We need 1,600 a year of a travel stop for the die spring in a castor. A rod pulls a cap down on the spring as the wheel rises, and this part ends that movement before the coils close.

- Spring: inside diameter 20.5 mm. It stands on a flat seat, and its coils close at about 36 mm.
- Cap: flat underside, 53.5 mm above the seat at rest. It must stop after 11.3 mm.
- Rod: 14 mm diameter, through the middle of the spring, sliding up and down. Seat and cap have 14.5 mm holes for it.
- The spring should not wander sideways round the rod.
- Load: 6.8 kN at the wheel pulls the rod with 6.8 x 52.5 / 67 = 5.3 kN. The part must bear all of it, in case the spring breaks.
- Open to damp and grinding grit.

A plain tube round the rod can do both jobs, stopping the cap and guiding the spring. It needs no fastening, since the rod, seat and cap keep it in place.

The length sets the stop: 53.5 - 11.3 = 42.2 mm. That is some 6 mm more than the closed spring, so the coils never take the blow.

An outside diameter of 20 mm leaves the spring 0.25 mm a side. On the bare 14 mm rod it could shift by more than 3 mm. The 15 mm bore clears the rod by 0.5 mm a side, so the rod slides freely.

That leaves a 2.5 mm wall with an area of 137 mm². With the spring broken, 5.3 kN gives 39 MPa, which S235 carries easily. The tube is sawn square to length, tumbled to take off the burrs, and zinc-plated against damp.

The model, in build123d:

```python
"""Stop tube."""

import math
from build123d import *

CASTOR_T = 4.76
PIVOT = (0, 72)
FLOOR_Z = 81.5
ROCKER_SWING = 9.5
ROD_X = -67
ANCHOR_D = 25
ANCHOR_Z = FLOOR_Z - CASTOR_T - ANCHOR_D / 2
SPRING_L = 53.5
TILT = math.radians(ROCKER_SWING)
ROD_TRAVEL = (PIVOT[1] - ANCHOR_Z) * (1 / math.cos(TILT) - 1) - ROD_X * math.tan(TILT)
STOP_TUBE = (20, 15, SPRING_L - ROD_TRAVEL)  # guides the spring and ends its travel
UP = (Align.CENTER, Align.CENTER, Align.MIN)


def make_ring(outside, bore, length):
    with BuildPart() as ring:
        Cylinder(outside / 2, length, align=UP)
        Hole(bore / 2)
    return ring.part


result = make_ring(*STOP_TUBE)
```
